- Shuts the open end of a folded aluminium ridge cover at a gable, and ties that end down.
- Datum: the ridge's centre line, with heights above the wall's top.
- The cover's outer faces rise from 43.5 mm each side at height 490 to a rounded top at about 565.
- Below it, the two roof edges stop short of each other. The gap is 50 mm wide at height 498 and narrows to 7 mm at 453.
- Under the gap a packing piece, 40 mm wide from height 368 to 441, lies flush with the roof edges. It and the gable behind it have holes on the centre line at 378 and 433, for 5.5 mm screws.
- Wind lifts one length of the cover with about 0.16 kN. Rain and snow, -34 to 45 °C.
- Yearly need: 120.

Two openings lie one above the other here: the cover's triangular end and the gap between the roof edges. One flat plate can close both and still reach the gable's screws.

The upper part is a triangle whose sides follow the cover's outer faces, so that it can be welded to them along the edge. Below the shoulders it narrows to a tab 66 mm wide, which runs down to height 361. The tab overlaps the roof edges on both sides of the gap and covers the packing piece all round.

Two 6 mm holes take the screws into the gable. Through the weld they hold down the end of the cover, at about 80 N each if they shared the whole 0.16 kN. The plate has no other holes, as the packing piece and the gable have none to match. A hole only 20 mm above the upper screw would already lie 12 mm above the packing piece and open into the gap between the roof edges, and so let rain in where the plate should shut it out.

The plate is laser cut from 1.27 mm 5052 aluminium, which welds to the cover and needs no paint outdoors. It has no bends.

The model, in FreeCAD:

```python
"""Cap plate."""

import math

import FreeCAD as App
import Part
from FreeCAD import Vector

WIDTH = 1480
SKIN = 1.27
SCREW_HOLE = 6
PITCH = 25
EAVE = 164
CAP_TOP = 568
CAP_HALF = 42
CAP_TAB = (66, 361)
CAP_SCREWS = (378, 433)


def prism(points, z0, z1):
    """A plate through corners (x, y) or (x, y, radius)."""
    corners = [Vector(p[0], p[1], z0) for p in points]
    face = Part.Face(Part.makePolygon(corners + corners[:1]))
    solid = face.extrude(Vector(0, 0, z1 - z0))
    for x, y, radius in [p for p in points if len(p) == 3]:
        middle = Vector(x, y, (z0 + z1) / 2)
        edges = [e for e in solid.Edges if e.CenterOfMass.distanceToPoint(middle) < 0.001]
        solid = solid.makeFillet(radius, edges)
    return solid


def roof_z(y):
    return EAVE + (min(y, WIDTH - y) + SKIN) * math.tan(math.radians(PITCH))


half, shoulder = CAP_TAB[0] / 2, roof_z(WIDTH / 2 - CAP_HALF)
side = [(half, CAP_TAB[1], 2), (half, shoulder - 10), (CAP_HALF + 1.5, shoulder)]
part = prism(side + [(0, CAP_TOP + 2.5, 2)] + [(-p[0], *p[1:]) for p in side[::-1]], 0, SKIN)
for z in CAP_SCREWS:
    part = part.cut(Part.makeCylinder(SCREW_HOLE / 2, SKIN, Vector(0, z, 0)))

result = part
Part.show(result)
```
